- Job: turns with the output hub of an exoskeleton's hip or knee drive and stops the joint at both ends of its travel. It also sets the axial place of a bevel gear.
- Datum: the joint axis, with angles in the joint plane.
- Hub: 30 mm pilot; eight M5 screws on a 50 mm circle, the first at 22.5°.
- It fills the 4.8 mm between a 66 mm clamping face and the gear's back; gear mesh depends on that distance.
- Fixed stop: a steel arc from 35.5 to 48.5 mm radius, overlapping this part's thickness by 3.8 mm. Its end faces lie 5.05 mm from the radial line on which the stopping feature is centred at the end of travel.
- In the four drives of a machine that feature must stand at 34°, 56°, 124° and 146°.
- Peak torque on the stop: 125 N m.
- Clear radius: 47 mm. Greased, under a cover.
- 240 a year.

Four arm positions need not mean four parts. The screws repeat every 45°, and 56° and 146° both lie 11° past a multiple of 45°. The other two lie 11° short of one. So a single lug at 11° serves all four drives: the disc is indexed on its screws and turned over where needed.

The lug is 10 mm wide, which leaves 0.05 mm at the stop face, and reaches 46 mm radius. It meets the arc at about 41 mm, so 125 N m gives 3.1 kN. Bending where it leaves the 66 mm disc is 3,100 × 7.8 / 80 = about 300 MPa. Mild steel would yield, so I use 42CrMo4, hardened and tempered to 34 HRC, with 2 mm fillets at the lug's root.

The outline, the 30.3 mm bore and the 5.5 mm holes are cut by laser. Both faces are then ground to 4.8 mm, because the thickness sets the gear's mesh.

CAD program (CadQuery, mm):

```python
"""ReWalk stop disc. Ground on both faces: with the clamp disc it sets the bevel gear's mounting distance."""

import cadquery as cq

CLEARANCE = {3: 3.4, 4: 4.5, 5: 5.5, 6: 6.6}  # ISO 273 medium
HUB_PCD = 50
HUB_SCREWS = 8
HUB_PILOT = 30
HUB_FLANGE_D = 66
STOP_DISC_T = 4.8
STOP_LUG_W = 10
STOP_LUG_R = 46
STOP_LUG_ANGLE = 11

lug = (
    cq.Workplane("XY")
    .box(STOP_LUG_R, STOP_LUG_W, STOP_DISC_T, centered=(False, True, False))
    .edges("|Z and >X")
    .fillet(1)
)

# The lug lies along x until its roots are filleted
blank = (
    cq.Workplane("XY")
    .circle(HUB_FLANGE_D / 2)
    .extrude(STOP_DISC_T)
    .union(lug)
    .edges("|Z")
    .edges("<X")
    .fillet(2)
    .rotate((0, 0, 0), (0, 0, 1), STOP_LUG_ANGLE)
)

result = (
    blank.faces(">Z")
    .workplane(origin=(0, 0, 0))
    .hole(HUB_PILOT + 0.3)
    .faces(">Z")
    .workplane(origin=(0, 0, 0))
    .polarArray(HUB_PCD / 2, 180 / HUB_SCREWS, 360, HUB_SCREWS)
    .hole(CLEARANCE[5])
)
```
